Bottom layer of an underwater vehicle's float, for 900 m. Origin on the frame's flat top; y aft, mm.

- Height 76; the next layer lies on top.
- Skin inside: sides x = ±642 and stern y = 642, leaning in 1°; front y = −797; front corners cut at 45° over 284. From z = 49 the front slopes back at 40.6°. The skin's inside edges are rounded at 15.
- Leave 1 to 3 for adhesive.
- Passages, as (x, y) and the diameter of what passes:
  - thrusters (±400, 57.5), 220
  - lifting tongue (0, −30), 113
  - sonar's well, continued from above (0, −472), 80; its bolts (±54, −472), 8; its cable with plug and bend (0, −410), 60
  - beacons (−339, 560) and (6, 560), 36
  - bolt tubes x = ±450, y = −455, −160, 275, 16
  - tether liner (−55, 215), 46, flaring from z = 20 at 207 radius; its lower end is at z = 32, and below it the tether's socket, 38, reaches up to z = 20
- Most lift possible; 12 a year.

Ordinary blown foam would crush long before 900 m. I specify syntactic epoxy foam of 350 kg/m³, rated for 1,000 m. The layer holds about 125 litres, which lift some 84 kg.

It is routed from one 76 mm slab, so no mould is needed for 12 a year. The sides are cut upright. They are set in far enough to clear the leaning skin at the top, with 1.5 mm for adhesive there. The nose is upright to about z = 47 and then follows the slope, 3 mm under the skin, so it has no feather edge to break. But the two edges where the slope meets the 45° corners, if left sharp, would come within 0.1 to 0.4 mm of the skin's inside rounding, where 1 mm is asked. Both are chamfered by 3 mm, which leaves 1 mm. And the two upright stern corners, if rounded at 15 like the skin, would stand 4 mm from it at the bottom, where 3 mm is the most. So all upright corners are rounded at 12.5, which at the stern leaves 2.9 mm at the bottom and 1 mm at the top.

The passages are kept narrow, because every litre counts: 228 mm for the thrusters, which leaves 4 mm all round, 120 mm for the tongue and 17 mm for the bolt tubes. The tether's hole follows the liner's flare and gives it a bed.

The model, in OpenSCAD:

```openscad
// Lower core.

$fn = 192;
eps = 0.1;

HALF = 645;  // half the square over the rails
CHEEK = 286;  // the 45 degree corners of the nose
NOSE_Y = -800;
KINK_Y = NOSE_Y + CHEEK;
NOSE_X = HALF - CHEEK;
CROSS_Y = [-455, -160, 275];
LIFT_Y = -30;
FLOAT_H = 230;
LIP_H = 50;
SLOPE_RUN = 210;
SLOPE = atan2(FLOAT_H - LIP_H, SLOPE_RUN);
FLOAT_DRAFT = 1;
SKIN = 3;
CORE_BED = 1.5;  // the skin is bedded on the core's sides in adhesive
CORE_SHEET = 76;
CORE_R = 12.5;  // the upright corners
CORE_BREAK = 3;  // the chamfer between slope and 45 degree corners
WELL_D = 228;  // the vertical thrusters' wells pass the nozzles
LIFT_WELL_D = 120;
FLOAT_BOLTS = [for (x = [-450, 450], y = CROSS_Y) [x, y]];
SPACER_HOLE = 17;
TETHER_D = 14;
TETHER_AT = [-55, 215];
TETHER_HOLE = 40;
FAIRLEAD_R = 15 * TETHER_D;
FAIRLEAD_RIM = TETHER_HOLE / 2 + FAIRLEAD_R;
THROAT_Z = FLOAT_H - FAIRLEAD_R;
SONAR_LEAD_WELL = [0, -410, 70];  // the sonar's cable comes up behind the cross member, and is plugged in before the sonar is lowered
SONAR_Y = -472;
SONAR_BOLT_X = 54;
SONAR_D = 80;
BEACON_X = [-339, 6];
BEACON_Y = 560;
BEACON_D = 36;
VERTICAL_X = 400;
VERTICAL_Y = (CROSS_Y[1] + CROSS_Y[2]) / 2;
WELLS = [for (side = [-1, 1]) [side * VERTICAL_X, VERTICAL_Y]];

// The port corners, from the nose aft.
function plan(inset) =
    let (k = inset * tan(22.5))
    [[NOSE_X - k, NOSE_Y + inset], [HALF - inset, KINK_Y + k], [HALF - inset, HALF - inset]];

// The round holes that pass right through the layer: x, y, diameter.
float_wells = [
    for (p = WELLS) [p.x, p.y, WELL_D],
    [0, SONAR_Y, SONAR_D + 2],
    for (x = BEACON_X) [x, BEACON_Y, BEACON_D + 2],
    for (side = [-1, 1]) [side * SONAR_BOLT_X, SONAR_Y, 12],
    SONAR_LEAD_WELL,
    [0, LIFT_Y, LIFT_WELL_D]
];

SLOPE_NORMAL = [0, -sin(SLOPE), cos(SLOPE)];
CORE_SLOPE = [0, NOSE_Y, LIP_H] - SLOPE_NORMAL * (SKIN + 3);  // a point on the core's slope
CORNERS = plan(round(10 * (SKIN + CORE_SHEET * tan(FLOAT_DRAFT) + CORE_BED)) / 10);

// The bed that the fairlead lies on, a wall outside its room.
module trumpet(wall) {
    r = TETHER_HOLE / 2 + wall;
    arc_r = FAIRLEAD_R - wall;
    rotate_extrude()
        polygon([
            [0, -eps],
            [r, -eps],
            for (a = [0 : 90]) [FAIRLEAD_RIM - arc_r * cos(a), THROAT_Z + arc_r * sin(a)],
            [FAIRLEAD_RIM, FLOAT_H + SKIN],
            [0, FLOAT_H + SKIN]
        ]);
}

// A block that stands on the plane through origin, on the side of its normal.
module cut_above(origin, normal) {
    translate(origin)
        rotate([0, acos(normal.z), atan2(normal.y, normal.x)])
            translate([-HALF, -HALF, 0])
                cube([2 * HALF, 2 * HALF, CORE_SHEET]);
}

// Takes off the sharp edge between the slope and a 45 degree corner.
module break_edge(side) {
    p = CORNERS[0];
    corner = [side, -1, 0] / sqrt(2);
    edge = [side * p.x, p.y, CORE_SLOPE.z + (p.y - CORE_SLOPE.y) * tan(SLOPE)];
    between = SLOPE_NORMAL + corner;
    normal = between / norm(between);
    deep = CORE_BREAK * sin(acos(corner * SLOPE_NORMAL) / 2);
    cut_above(edge - normal * deep, normal);
}

module core_plan() {
    offset(r = CORE_R)
        offset(delta = -CORE_R)
            polygon([
                for (p = CORNERS) p,
                for (i = [2 : -1 : 0]) [-CORNERS[i].x, CORNERS[i].y]
            ]);
}

difference() {
    linear_extrude(CORE_SHEET)
        core_plan();

    translate(TETHER_AT)
        trumpet(SKIN);

    cut_above(CORE_SLOPE, SLOPE_NORMAL);
    for (side = [-1, 1])
        break_edge(side);

    for (w = concat(float_wells, [for (p = FLOAT_BOLTS) [p.x, p.y, SPACER_HOLE]]))
        translate([w.x, w.y, -eps])
            cylinder(d = w.z, h = CORE_SHEET + 2 * eps);
}
```
